A robotic mower charges through two of these, one on each side of its nose. Measure from the screw's axis on the port's face: inboard toward the mower's middle, forward toward the dock.

- Port: a pilot for a 2.9 mm screw at the datum. A slot 2 mm wide and 9 mm high lies 6.7 mm outboard, through a 2.5 mm wall. The charging lead is soldered on behind it.
- A frame round the seat, 3 mm deep, leaves room from 23.4 mm inboard to 8.6 mm outboard, 10.2 mm high.
- Dock: a sprung contact presses with 5 N at 21 mm inboard, 8.5 mm in front of the face.
- 5 A for up to two hours, every day.
- Rain, fertiliser and wet clippings.
- The same piece must serve left and right. 80,000 a year.

At 80,000 a year a bent strip from a progressive die is the cheapest way to join dock, screw and lead in one piece. Phosphor bronze conducts, springs and resists corrosion. Nickel plating keeps the touching face clean.

- The strip is 8 mm wide and 0.5 mm thick. Over its length of under 50 mm it has about 1 milliohm, so 5 A heats it by some 0.03 W.
- A 60 degree ramp lifts the nose 8 mm, clear of the frame, and ends in a 4.1 mm flat for the dock's contact.
- The strip leaves the port's face 12.8 mm inboard, where the bend starts, so the 5 N has a lever of 8.2 mm: 5 x 8.2 / (8 x 0.5² / 6) = 123 MPa, low for spring bronze. The travel is left to the dock's sprung side.
- The tail turns back 12 mm through the slot, far enough past the wall to solder, and it stops the strip from turning on its single screw.
- The tail's bend has an inside radius of 0.5 mm, so it starts 6 mm outboard, 0.3 mm past the slot's edge, and the strip lies flat. With the 1.5 mm of the ramp's bends it would start at 5 mm, and the slot's edge would cut 0.16 mm into it. Phosphor bronze takes a bend as tight as its own thickness if the blank lies along the rolling direction.
- The strip is symmetrical about its length, so one piece fits both sides.

The part in build123d (millimetres):

```python
"""Contact. A strip screwed down at its origin: its nose rises toward the dock, its tail passes back through the port."""

import math
from build123d import *

DRAFT = 1


def tan(degrees):
    return math.tan(math.radians(degrees))


def turns(corners):
    """Each corner's place, the ways into and out of it, and the angle between them."""
    spots = [Vector(c[0], c[1]) for c in corners]
    ways = [(spot - before).normalized() for before, spot in zip(spots[-1:] + spots, spots)]
    return [(spot, a, b, math.atan2(a.cross(b).Z, a.dot(b))) for spot, a, b in zip(spots, ways, ways[1:] + ways[:1])]


def grown(corners, by):
    """Corners (x, y, radius), moved outward."""
    bends = turns(corners)
    hand, moved = math.copysign(1, sum(turn for *_, turn in bends)), []
    for corner, (spot, a, b, turn) in zip(corners, bends):
        spot += Vector(a.Y + b.Y, -a.X - b.X) * (hand * by / (1 + a.dot(b)))
        moved.append((spot.X, spot.Y, max(corner[2] + by * hand * math.copysign(1, turn), 0.3) if corner[2:] and corner[2] else 0))
    return moved


def outline(corners, z=0, grow=0, plane=Plane.XY):
    """A closed wire through corners (x, y, radius), moved outward by grow."""
    bends = []
    for (x, y, r), (_, a, b, turn) in zip(grown(corners, grow), turns(corners)):
        spot, leg = Vector(x, y, z), r * math.tan(abs(turn) / 2)
        bends.append((spot - a * leg, spot + (b - a).normalized() * (r / math.cos(turn / 2) - r), spot + b * leg, r))
    edges = []
    for (start, middle, end, r), after in zip(bends, bends[1:] + bends[:1]):
        edges += [Edge.make_three_point_arc(start, middle, end)] if r else []
        edges += [Edge.make_line(end, after[0])] if (after[0] - end).length > 1e-5 else []
    return Wire(edges).transform_shape(plane.reverse_transform)


def stack(corners, levels, plane=Plane.XY):
    """A solid through one outline at several (height, growth)."""
    return Solid.make_loft([outline(corners, z, grow, plane) for z, grow in levels], ruled=True)


def prism(corners, z0, z1, grow=0, draft=DRAFT, plane=Plane.XY):
    """An outline that holds at z0 and draws in toward z1 by the draft."""
    if not draft:
        return Solid.extrude(Face(outline(corners, z0, grow, plane)), plane.z_dir * (z1 - z0))
    return stack(corners, [(z0, grow), (z1, grow - abs(z1 - z0) * tan(draft))], plane)


def across(profile, y0=-300, y1=300, grow=0):
    """A side profile (x, z, radius) drawn along y, the strip's width."""
    return prism(profile, -y0, -y1, grow, 0, Plane.XZ)


CONTACT_T, CONTACT_W, CONTACT_R, CONTACT_TAIL, CONTACT_RISE, CONTACT_ANGLE = 0.5, 8, 1.5, 12, 8, 60
CONTACT_BASE, CONTACT_TIP, CONTACT_HOLE = (-14, 7), 5, 3.2
CONTACT_TAIL_R = 0.5  # inside the tail's bend, which starts past the slot's edge

run = CONTACT_RISE / tan(CONTACT_ANGLE)
x0, x1, t, r = *CONTACT_BASE, CONTACT_T, CONTACT_R
shift = t * tan(CONTACT_ANGLE / 2)
lower = [(x1 - t, -CONTACT_TAIL), (x1 - t, 0, CONTACT_TAIL_R), (x0, 0, r + t), (x0 - run, CONTACT_RISE, r), (x0 - run - CONTACT_TIP, CONTACT_RISE)]
upper = [(x0 - run - CONTACT_TIP, CONTACT_RISE + t), (x0 - run + shift, CONTACT_RISE + t, r + t), (x0 + shift, t, r), (x1, t, CONTACT_TAIL_R + t), (x1, -CONTACT_TAIL)]
with BuildPart() as contact:
    add(across(lower + upper, -CONTACT_W / 2, CONTACT_W / 2))
    Cylinder(CONTACT_HOLE / 2, 4, mode=Mode.SUBTRACT)

result = contact.part
```
